- Lies under the heads of eight M5 x 16 cap screws that clamp a thin-walled gear cup to a hub, and spreads their pressure on the cup's boss.
- Boss: 52 mm outside, 7 mm thick, with the screws on a 40 mm circle. Its 26 mm bore must stay open for a tube.
- Each screw is tightened to about 8 kN; its head is 8.5 mm across and 5 mm high.
- Between boss and hub lies a 0.2 mm shim. The screws need at least 7 mm of thread in the hub.
- Over the screw heads, a part that spins at motor speed begins 8.3 mm above the boss.
- Runs in grease. Two per robot, 600 a year.

Eight separate washers could be forgotten or lost in the gear, so one ring serves all the screws. Under an M5 head, 8 kN presses on 33 mm², or 242 MPa. Spread at 45 degrees through the ring, it reaches the boss over about 80 mm², or 100 MPa.

Thickness is squeezed from two sides. Each millimetre takes thread from the hub and brings the heads nearer to the spinning part. At 1.52 mm, 7.3 mm of thread remains and the heads stay 1.8 mm clear.

C45 sheet stands the pressure under the heads. The ring is laser cut, 52 mm outside to match the boss and 26.2 mm inside to leave the boss's bore open, with eight 5.5 mm holes. Tumbling removes burrs, which would otherwise tilt the heads or end up in the gear. Grease protects it, so it has no coating.

CAD program (CadQuery, mm):

```python
"""Large cup ring. The ring under the heads of the gear cup's screws."""

import cadquery as cq

CLEAR = {2.5: 2.9, 3: 3.4, 4: 4.5, 5: 5.5, 6: 6.6, 8: 9}
CUP_RING_T = 1.52
CUP_SCREWS = 8

screw = 5
boss = 52
bore = 26
boss_circle = 40

t = CUP_RING_T

washer = (
    cq.Workplane("XY")
    .circle(boss / 2)
    .circle((bore + 0.2) / 2)
    .extrude(t)
    .cut(
        cq.Workplane("XY")
        .polarArray(boss_circle / 2, 0, 360, CUP_SCREWS)
        .circle(CLEAR[screw] / 2)
        .extrude(t)
    )
)

result = washer
```
